Inside an RJ45 jack, this insulating piece holds eight sprung contacts and stops the plug. Datum: middle of the jack's front face, x across, y back, z up, mm.

- Plug stops at y 7.7 and pushes with 30 N.
- Contacts: 0.45 x 0.35, at 1.02 pitch about x 0, running back at z 5.7 and 3.1 in turn; 0.65 wide ahead of y 7.7. Their free tips return at 21° down, crossing y 8.85 with their undersides at z 0.29; the plug lifts them. Each presses with up to 1.7 N.
- Board: front at y 10.7. The contacts are soldered there, with pads 0.95 in diameter. The tails of eight wire terminals, at x ±4.3, z ±1.8 and ±4.4, stand 0.6 out of its front.
- Housing: port 11.9 wide, floor z -4.5; above it a seat 12.1 wide, roof z 6.9.
- Ground springs: 2.6 wide, at z -0.85 beside the piece, x ±6.23 at y 7.7; to be kept in place.
- 57 V; 1,000 V test.
- 500,000 a year.

Contact forces must not reach the solder, so each contact is clamped in a closed hole 2.2 long, 0.02 tighter than the strip in both directions.

The front wall, 1.15 thick, stops the plug. Eight slots of 0.6 guide the tips, and the ribs between them are only 0.42 thick. PA6 V0 flows into such ribs, insulates and resists flame, so the piece is injection moulded in it. It melts below soldering temperature, so the joints must be made quickly; PA46 is the fallback.

The slots end at z 0.29. The tips rest there, sprung, and so all stand at one height before the plug arrives. For this the contacts must be formed with their tips about 0.3 lower than the line on which they rest; formed to that line, they would only touch.

Three feet, 6.8 x 1.15, pass the plug's push to the board. The upper one lies midway between the two rows of joints, clear of the pads. Two horns at the top bear against the housing's roof, and an ear at each side keeps the ground spring in its groove.

The wall and the lowest foot end at z -4.3, 0.2 above the port's floor. A wall down to z -4.5 would measure 11.4, and the housing's draft would leave it only 0.06 to spare between floor and roof. PA6 grows by about 0.5% in damp air, which is as much again, so nothing would be left for tolerances. At 11.2 the wall has 0.26 to spare, and 0.2 once it has grown.

CAD program (FreeCAD, mm):

```python
"""Contact carrier."""

import FreeCAD as App
import Part
from FreeCAD import Vector
from math import cos, radians, tan

DRAFT = 0.5
LEAN = tan(radians(DRAFT))
CORE_R = 0.3
GAP = 0.1
PORT_W = 11.9
PORT_FLOOR = -4.5
PLUG_STOP = 7.7
PITCH = 1.02
GROOVE_X = 6.5
GROOVE_Y = 1.0
GROOVE_Z = -0.85
LOFT_W, LOFT_TOP = 9.6, 6.8                   # room for the contacts above the plug
DOOR_H = 9.6
BOARD_Y = 10.7
CONTACT_W = 0.45
CONTACT_T = 0.35
CONTACT_NOSE = 2.4
CONTACT_KNEE = 2.95
CONTACT_SLOPE = 21
TAIL_Z = (5.7, 3.1)
CONTACTS = [((n - 3.5) * PITCH, TAIL_Z[n % 2]) for n in range(8)]   # pins 1 to 8
WALL = 1.15
WALL_FLOOR = PORT_FLOOR + 0.2                 # room below for growth in damp air and for tolerances
EAR_W = 2.0
TIGHT = 0.02
COMB_SLOT, COMB_Z, ANCHOR_TOP, ANCHOR_END, FEET_W = 0.6, 2.3, 6.5, 9.9, 6.8
SPRING_T = 0.1
SPRING_HUMP = 0.87
SPRING_HEEL = 9.2
SPRING_CREST = 3.5


def bars(y0, y1, centres, width, height):
    """Rectangles centred on (x, z) points, extruded from y0 back to y1."""
    return [
        Part.makeBox(width, y1 - y0, height, Vector(x - width / 2, y0, z - height / 2))
        for x, z in centres
    ]


side = (PORT_W - GAP) / 2
ear = GROOVE_X + (PLUG_STOP - GROOVE_Y) * LEAN - SPRING_T - SPRING_HUMP * (SPRING_HEEL - PLUG_STOP) / (SPRING_HEEL - SPRING_CREST)
slope = radians(CONTACT_SLOPE)            # the sprung tips rest on the ends of their slots
rest = CONTACT_KNEE - (PLUG_STOP + WALL - CONTACT_NOSE) * tan(slope) - CONTACT_T / 2 / cos(slope)
back = PLUG_STOP + WALL

# the wall that stops the plug; its two horns bear the contacts' push against the housing's roof
top = LOFT_TOP + GAP
carrier = bars(PLUG_STOP, back, [(0, (WALL_FLOOR + top) / 2)], 2 * side, top - WALL_FLOOR)[0]
corners = [
    e for e in carrier.Edges
    if e.BoundBox.ZMin > top - 0.01 and e.BoundBox.XLength < 0.01
]
carrier = carrier.makeFillet(CORE_R, corners)
# ears keep the ground springs in their grooves
carrier = carrier.fuse(bars(PLUG_STOP, back, [(0, GROOVE_Z)], 2 * ear, EAR_W))
carrier = carrier.cut(
    bars(PLUG_STOP, back, [(0, (ANCHOR_TOP + DOOR_H) / 2)], LOFT_W, DOOR_H - ANCHOR_TOP)
)
carrier = carrier.cut(
    bars(PLUG_STOP, back, [(x, (rest + COMB_Z) / 2) for x, _ in CONTACTS], COMB_SLOT, COMB_Z - rest)
)

# anchor: it clamps the contacts ahead of their solder joints
carrier = carrier.fuse(
    bars(back, ANCHOR_END, [(0, (COMB_Z + ANCHOR_TOP) / 2)], LOFT_W, ANCHOR_TOP - COMB_Z)
)
carrier = carrier.cut(
    bars(PLUG_STOP, ANCHOR_END, CONTACTS, CONTACT_W - TIGHT, CONTACT_T - TIGHT)
)

# feet on the board, clear of its pads
feet = [(0, z) for z in (sum(TAIL_Z) / 2, GROOVE_Z, WALL_FLOOR + WALL / 2)]
carrier = carrier.fuse(bars(back, BOARD_Y, feet, FEET_W, WALL))

result = carrier.removeSplitter()
Part.show(result)
```
